A removable steel sheet, 1.9 mm thick and without edge ribs, closes an opening 1473 mm wide between a load bank's switchgear and its hot, rain-wetted chamber, and needs a sealed landing along its upper and its lower edge. From the opening's edge, the sheet's foam gasket covers 2 to 24 mm and the screw line runs at 14 mm; strips 25.4 mm wide already stand at both sides of the opening and hold the M6 corner screws, 1445 mm apart. Collars on the sheet stop the foam at 2 mm of its free 3 mm, where it pushes back with about 13 kPa, and at least three quarters of that 1 mm squeeze must remain between screws; make 200 a year.

The gasket ends 24 mm from the opening's edge, so a 25.4 mm flat bar gives it a full landing. The bar is sawn to 1422.2 mm and fits between the two upright strips.

Eight M6 threads divide the 1445 mm between the corner screws into nine steps of 160.6 mm. The foam pushes with 0.29 N/mm (0.013 × 22). A 25 mm strip of the sheet's edge then bows by 0.29 × 160.6⁴ / (384 × 200,000 × 14.3), about 0.18 mm, so some 0.8 mm of squeeze remains.

At 6.35 mm thick, the S235 bar holds six turns of an M6 thread, so no loose nuts are needed behind it. It is welded to the frame along its whole length, as a stitched joint would let air and water past behind the gasket. The threads are cut after welding, when distortion is over, and the bar is powder coated with the frame.

The model, in OpenSCAD:

```openscad
// Bulkhead cross lip.

$fn = 96;

WIDTH = 1600;
HALF = WIDTH / 2;
POST = 63.5;
INNER = HALF - POST;
LIP = 25.4;  // tapped flat bar that the panels lie on
LIP_T = 6.35;
OPENING_W = 2 * INNER;
SCREW_COUNT = 8;
SCREW_INSET = 14;
SCREW_D = 6;

eps = 0.01;

// Even places about 0.
function spread(count, pitch) =
    [for (k = [0 : count - 1]) (k - (count - 1) / 2) * pitch];

function level_screws(w, count) =
    spread(count, (w - 2 * SCREW_INSET) / (count + 1));

module lip(length, tapped) {
    difference() {
        translate([-length / 2, 0, -LIP_T])
            cube([length, LIP, LIP_T]);
        for (u = tapped)
            translate([u, SCREW_INSET, -LIP_T - eps])
                cylinder(d = SCREW_D, h = LIP_T + 2 * eps);
    }
}

lip(OPENING_W - 2 * LIP, level_screws(OPENING_W, SCREW_COUNT));
```
